- Job: the small wheel at the tip of an air belt sander, round which a 10 mm belt turns back.
- Runs on two bearings, 4 x 9 x 4 with C3 clearance, whose inner rings stand still on a 4 mm axle between two faces 10.2 mm apart. Those faces are 5.5 mm across and must touch only the inner rings.
- The fork behind it leaves 6.8 mm from the axle's centre.
- The tip has to enter narrow gaps, so every millimetre of diameter counts.
- Belt pull 38 N, plus up to 50 N from the work.
- About 36,000 rpm, in grinding dust.
- The belt should centre itself.
- 8,000 a year.

The bearings decide the diameter. Round their 9 mm outer rings the wheel keeps about 1.2 mm of wall, which makes it 11.4 mm. It is turned from free-cutting 11SMnPb30 bar.

The outer rings turn with the wheel, so they are pressed in, or they would creep in their seats. The press closes the rings a little, and the C3 clearance leaves room for that. The seats are 8.988 mm, with a small lead-in chamfer. Each is 4 mm deep, so the bearings end flush with the wheel's faces. The 2 mm left between them is a shoulder bored 8 mm, which touches only the outer rings.

The wheel is 10 mm long, as wide as the belt, and has 0.1 mm of play at each end between the faces. Its rim is 0.1 mm higher in radius at the middle than at the ends, and this crown draws the belt to the centre.

The model, in OpenSCAD:

```openscad
// Idler.

$fn = 96;

SEAT_TIGHT = 0.012;
IDLER_BEARING = [4, 9, 4, 5.6];
BELT_W = 10;
IDLER_D = 11.4;
IDLER_CROWN = 0.1;
IDLER_L = BELT_W;
IDLER_SHOULDER = 8;
IDLER_SEAT = IDLER_BEARING[1] - SEAT_TIGHT;

bore = IDLER_SEAT / 2;
seat = [
    [bore + 0.2, 0],
    [bore, 0.2],
    [bore, IDLER_BEARING[2]],
    [IDLER_SHOULDER / 2, IDLER_BEARING[2]]
];

// crowned rim, from the top down
crown_r = (pow(IDLER_L / 2, 2) + pow(IDLER_CROWN, 2)) / (2 * IDLER_CROWN);
crown_steps = 16;
crown = [
    for (i = [0 : crown_steps])
        let (z = IDLER_L * (1 - i / crown_steps))
        [IDLER_D / 2 - crown_r + sqrt(pow(crown_r, 2) - pow(z - IDLER_L / 2, 2)), z]
];

module idler() {
    rotate_extrude()
        polygon(concat(
            crown,
            seat,
            [for (i = [len(seat) - 1 : -1 : 0]) [seat[i][0], IDLER_L - seat[i][1]]]
        ));
}

idler();
```
